Please design the compound gear that takes the drive from a motor lying at right angles and passes it on to a spur gear, 12:1 over the two meshes. It runs loose on a fixed 2 mm steel pin. Heights are from the motor shaft's axis, which crosses the pin's.

- Motor pinion: 8 teeth, module 0.5, 20 degrees, profile shift +0.3, tip radius 2.6 mm. It lies 5.1 to 9.6 mm from the pin's axis.
- Spur gear: 36 teeth, module 0.5, profile shift -0.4, axis 11.2 mm from the pin, face from -0.9 to +1.0 mm.
- Housing seat round the pin at -4.1 mm. The next gear on the pin starts at +1.75 mm.
- A 5.2 mm sleeve stands on the spur gear's axis, below it.

Speed is 3,200 rpm, and the torque with the wheel blocked is 5 mN m. Greased, indoors. 20,000 a year.

I split 12:1 into 3:1 and 4:1: 24 face teeth for the motor's 8, and a 9-tooth pinion for the 36. Both are moulded in one piece of acetal.

The face teeth stand only from 6 to 7 mm radius. At 6 mm they work at the pinion's own 20 degrees. By 7 mm the angle has grown to 36 degrees, so a wider face would add steep, thin teeth. The mesh pushes the gear down onto its seat, which fixes the tooth depth: 0.19 mm stays free under the pinion's tips. A disc 14.4 mm across and 1.3 mm thick backs the teeth and passes the neighbouring sleeve by 1.4 mm.

The 9-tooth pinion is shifted outward by 0.4 module, to match the wheel's -0.4 and thicken its roots. It carries 5 / 2.25 = 2.2 N, about 9 MPa at the root. It stops at +1.6 mm, which leaves 0.15 mm of end play. The 2.08 mm bore runs freely on the pin.

The model, in CadQuery:

```python
"""Crown gear."""

import math
import cadquery as cq

PIN_D = 2
GEAR_RUN = 0.08
MODULE = 0.5
PRESSURE, BACKLASH, TIP_CUT = math.radians(20), 0.1, 0.08  # the pinions' tips are cut back by so many modules
PINION_T, CROWN_T = 8, 24
FIRST_PAIR = (9, 36)
PINION_SHIFT = 0.3
FIRST_SHIFT = 0.4
CROWN_Z, CROWN_ROOT, CROWN_TIP, CROWN_IN, CROWN_OUT, CROWN_TOP = -4.1, -2.8, -1.75, 6, 7, 1.6  # on its seat, where the pinion pushes it


def polar(radius, radians):
    return radius * math.cos(radians), radius * math.sin(radians)


def half_tooth(module, teeth, shift, radius):
    """Half the angle that an involute tooth spans at a radius."""
    pitch = module * teeth / 2
    thick = module * (math.pi / 2 + 2 * shift * math.tan(PRESSURE)) - BACKLASH / 2
    angle = math.acos(min(pitch * math.cos(PRESSURE) / radius, 1))
    return thick / (2 * pitch) + math.tan(PRESSURE) - PRESSURE - math.tan(angle) + angle


def pinion(module, teeth, shift, z_from, z_to):
    """An involute pinion, one tooth on +x."""
    pitch, step = module * teeth / 2, 2 * math.pi / teeth
    root, tip = pitch - module * (1.25 - shift), pitch + module * (1 + shift - TIP_CUT)
    start = pitch * math.cos(PRESSURE)
    middle = (start + tip) / 2
    foot, waist, crest = (half_tooth(module, teeth, shift, r) for r in (start, middle, tip))
    outline = cq.Workplane("XY", origin=(0, 0, z_from)).moveTo(*polar(root, -foot))
    for at in (k * step for k in range(teeth)):
        outline = (
            outline.lineTo(*polar(start, at - foot))
            .threePointArc(polar(middle, at - waist), polar(tip, at - crest))
            .lineTo(*polar(tip, at + crest))
            .threePointArc(polar(middle, at + waist), polar(start, at + foot))
            .lineTo(*polar(root, at + foot))
            .lineTo(*polar(root, at + step - foot))
        )
    return outline.close().extrude(z_to - z_from)


def crown_section(radius):
    """A face tooth at a radius: the rack tooth that the pinion rolls on there."""
    rolling = radius * PINION_T / CROWN_T
    slope = math.tan(math.acos(MODULE * PINION_T / 2 * math.cos(PRESSURE) / rolling))
    thick = 2 * math.pi * radius / CROWN_T - 2 * rolling * half_tooth(MODULE, PINION_T, PINION_SHIFT, rolling) - 1.5 * BACKLASH
    root, tip = (min(thick / 2 - (z + rolling) * slope, 0.45 * 2 * math.pi * radius / CROWN_T) for z in (CROWN_ROOT, CROWN_TIP))
    return [(-root, CROWN_ROOT), (root, CROWN_ROOT), (tip, CROWN_TIP), (-tip, CROWN_TIP)]


tooth = (
    cq.Workplane("YZ", origin=(CROWN_IN, 0, 0))
    .polyline(crown_section(CROWN_IN))
    .close()
    .workplane(offset=CROWN_OUT - CROWN_IN)
    .polyline(crown_section(CROWN_OUT))
    .close()
    .loft()
)
teeth = cq.Workplane("XY").polarArray(0, 0, 360, CROWN_T).eachpoint(lambda loc: tooth.val().moved(loc))

crown = (
    cq.Workplane("XY", origin=(0, 0, CROWN_Z))
    .circle(CROWN_OUT + 0.2)
    .extrude(CROWN_ROOT - CROWN_Z)
    .union(teeth)
    .union(pinion(MODULE, FIRST_PAIR[0], FIRST_SHIFT, CROWN_ROOT, CROWN_TOP))
    .faces(">Z")
    .workplane(origin=(0, 0, 0))
    .hole(PIN_D + GEAR_RUN)
)

result = crown
```
